- Purpose: keeps a console's hollow neck cover central on the steel post inside it.
- Datum: the post's axis, with the front toward the screen.
- Post: rectangular steel tube, 50 wide and 40 deep before powder coating, with corners of radius 4. On its front face, 16 mm to each side of the axis, are fastener heads of 10 mm diameter that stand 1 mm proud. They sit above this part's final place, and the neck is lowered over them.
- Neck cover: ABS, in two halves, front and rear. Its inside measures 142 × 80.8 mm here, with sides between an ellipse and a rectangle (exponent 3).
- The neck passes through the head's opening with 1 mm to spare on each side, and must not rub there.
- The post carries the head. This part only locates the cover.
- Yearly need: 300.

This is a flat locating ring with hardly any load, so I rout it from 6 mm ABS sheet. It bonds to the ABS neck, and it also ties the two halves together across their seam.

The outside fills the neck, 142 × 80.8 mm. The opening is 51 × 41 mm, which is 0.5 mm of play on each side of a bare post of exact size. A play of 0.2 mm would be too little: a tube 0.5 mm over size, with 0.1 mm of powder on each side, measures 50.7 × 40.7 mm, and the neck would jam on it by 0.3 mm. With 0.5 mm the neck slides down by hand, and the play uses up half of the 1 mm that it has in the head's opening, or 0.75 mm at most on a tube 0.5 mm under size.

The fastener heads on the post's front would catch, as they reach 21 mm from the axis and the opening only 20.5. Two notches, each 14 mm wide and centred 16 mm from the axis, let them pass. They reach 22 mm from the axis where the heads reach 21.5 with the post against the opening's front edge. At that depth their round ends leave a width of 12 mm, and the 10 mm heads need 11.5 when the post can shift 0.75 mm to either side. At the notches 18 mm of material remains in front, so the ring stays stiff.

The part in FreeCAD (millimetres):

```python
"""Neck collar."""

import math
import FreeCAD as App
import Part
from FreeCAD import Vector

NECK_FULL = 3
COLLAR = (71, 40.4, NECK_FULL)
COLLAR_T = 6
COLLAR_PLAY = 0.5  # on each side of a bare post: room for the tube's tolerance and the powder
POST_W = 50
POST_D = 40
POST_R = 4
POST_L = 251
POST_SCREWS = [(x, POST_L - below) for x in (-16, 16) for below in (28, 14)]
RIVET_NUT = {4: (9, 11, 4.5, 4.7), 5: (10, 13, 5.5, 5.6), 6: (13, 15.5, 6.5, 7.2)}


def rim_point(a, b, fullness, turn):
    reach = (abs(math.sin(turn)) ** fullness + abs(math.cos(turn)) ** fullness) ** (-1 / fullness)
    return Vector(-a * reach * math.sin(turn), b * reach * math.cos(turn), 0)


def closed_curve(points):
    curve = Part.BSplineCurve()
    curve.interpolate(Points=points, PeriodicFlag=True, Parameters=[float(k) for k in range(len(points) + 1)])
    return Part.Wire([curve.toShape()])


def squircle(a, b, fullness, points=40):
    """A face between an ellipse and a rectangle."""
    return Part.Face(closed_curve([rim_point(a, b, fullness, math.tau * k / points) for k in range(points)]))


def slot(length, width, height, x, y):
    """An upright slot with round ends, centred on x, y."""
    r = width / 2
    h = length / 2 - r
    a, b = Vector(x - h, y - r, 0), Vector(x + h, y - r, 0)
    c, d = Vector(x + h, y + r, 0), Vector(x - h, y + r, 0)
    wire = Part.Wire([
        Part.LineSegment(a, b).toShape(),
        Part.Arc(b, Vector(x + h + r, y, 0), c).toShape(),
        Part.LineSegment(c, d).toShape(),
        Part.Arc(d, Vector(x - h - r, y, 0), a).toShape(),
    ])
    return Part.Face(wire).extrude(Vector(0, 0, height))


collar = squircle(*COLLAR).extrude(Vector(0, 0, COLLAR_T))

width = POST_W + 2 * COLLAR_PLAY
depth = POST_D + 2 * COLLAR_PLAY
opening = Part.makeBox(width, depth, COLLAR_T, Vector(-width / 2, -depth / 2, 0))
upright = [e for e in opening.Edges if e.BoundBox.ZLength > COLLAR_T / 2]
collar = collar.cut(opening.makeFillet(POST_R, upright))

for x, _ in POST_SCREWS[::2]:
    # the rivet nuts' heads pass here, wherever the play lets them sit
    collar = collar.cut(slot(RIVET_NUT[5][0] + 4, 5, COLLAR_T, x, 0.5 - POST_D / 2))

result = collar
Part.show(result)
```
